Two steel plates hold a pair of gears between them, and a gearmotor of 182 kg hangs outside one of them, 189 mm from the mid-plane. Two of these parts must keep the plates parallel, square and at the right distance. All lengths count from the mid-plane.

- Plates: inner faces at 40 mm on both sides, each 35 mm thick.
- Each plate has a reamed 20 mm hole for each of these parts, in line with the hole opposite.
- The finished unit is bolted and dowelled between two walls, at both ends of each plate. The walls take the forces of the drive.
- The second plate goes on last, over the finished gears, and has to come off again for service.
- The nearest gear leaves a radius of 57 mm free round the holes' axis.
- Grease and some scale are present.
- Four pieces a year.

Distance and squareness should come from one turned piece, so I give it a thick middle with a spigot at each end. The shoulders stand exactly 80 mm apart and set the gap. The spigots, 19.97 mm in 20 mm holes, line the plates up.

A turning tool leaves a radius of about 0.4 mm in a plain corner between spigot and shoulder. With only 0.015 mm of play all round, the sharp rim of a hole would ride on it and stop about 0.3 mm short of the shoulder. So each spigot has a groove at its root, 3 mm wide and 0.5 mm deep, which keeps the radius clear of the rim.

The middle is 40 mm in diameter, which gives each plate a ring 9 mm wide to stand on, inside the 1 mm chamfer, and leaves 37 mm to the nearest gear. The gearmotor's weight makes at most 182 × 9.81 × 0.189 = 337 N m. Half of that bends each tie's middle with only 27 MPa. At the ends the shoulders carry it, not the thinner spigots, as long as the screws hold them tight against the plates.

Each spigot is 34 mm long in a 35 mm plate. It ends 1 mm below the outer face, so a screw and washer clamp the plate to the shoulder and not the spigot's end. The M12 threads are 25 mm deep, for screws that reach 23 mm in. The full width of their core holes then ends short of the grooves, where the wall is thinner. Screws at both ends let either plate come off.

I turn it from C45 bar, which keeps the shoulders and threads firm through repeated service.

CAD program (build123d, mm):

```python
"""Cheek tie."""

from build123d import *

SIDES = (-1, 1)
THREAD_PITCH = {6: 1, 8: 1.25, 10: 1.5, 12: 1.75, 16: 2, 24: 3}
CHAMFER = 1
CHEEK_TIE = [(19.97, -74, -43), (18.97, -43, -40), (40, -40, 40), (18.97, 40, 43), (19.97, 43, 74)]  # the grooves keep the tool's corner radius clear of the holes' rims
CHEEK_TIE_THREAD = 25  # its core hole keeps its full width short of the groove


def rod(d, length, starts, way, mode=Mode.ADD):
    with Locations(*[Plane(p, z_dir=way).location for p in starts]):
        Cylinder(d / 2, length, align=(Align.CENTER, Align.CENTER, Align.MIN), mode=mode)


def drill(d, depth, starts, way):
    rod(d, depth, starts, way, Mode.SUBTRACT)


def tap(d, depth, starts, way):
    """Blind thread, drilled three pitches deeper."""
    drill(d, depth, starts, way)
    blind_hole(d - THREAD_PITCH[d], depth + 3 * THREAD_PITCH[d], starts, way)


def blind_hole(d, depth, starts, way):
    drill(d, depth, starts, way)
    with Locations(*[Plane(p, z_dir=way).offset(depth).location for p in starts]):
        Cone(d / 2, 0, 0.3 * d, align=(Align.CENTER, Align.CENTER, Align.MIN), mode=Mode.SUBTRACT)


def contour(rows, inside=False, c=CHAMFER):
    """Corners (radius, z) of a turned face, with its edges broken; the flanks of circlip grooves stay sharp."""
    out, points = -1 if inside else 1, []
    for k, (d, z0, z1) in enumerate(rows):
        for z, way, next_to in ((z0, 1, k - 1), (z1, -1, k + 1)):
            other = rows[next_to] if 0 <= next_to < len(rows) else None
            step = out * (d - other[0]) / 2 if other else d
            groove = other and other[2] - other[1] < 3 and 0 < next_to < len(rows) - 1 and rows[2 * next_to - k][0] == d
            edge = 0 if step < 1 or groove else min(c, step / 2, (z1 - z0) / 4)
            points += [(d / 2 - out * edge, z), (d / 2, z + way * edge)][::way] if edge else [(d / 2, z)]
    return points


def turned(outside, inside=(), c=CHAMFER):
    """Half section of a turned piece; a bore that stops short leaves a floor."""
    start, end = outside[0][1], outside[-1][2]
    bore = contour(inside, True, c) if inside else [(0, start)]
    if inside and inside[-1][2] < end:
        bore = [*bore[:-2], (inside[-1][0] / 2, inside[-1][2]), (0, inside[-1][2])]
    with BuildSketch(Plane.XZ, mode=Mode.PRIVATE) as half:
        Polygon(*contour(outside, False, c), *([(0, end)] if bore[-1][0] == 0 else []), *bore[::-1], align=None)
    return half.sketch


with BuildPart() as p:
    revolve(turned(CHEEK_TIE))
    for s in SIDES:
        tap(12, CHEEK_TIE_THREAD, [(0, 0, s * CHEEK_TIE[-1][2])], (0, 0, -s))

result = p.part
```
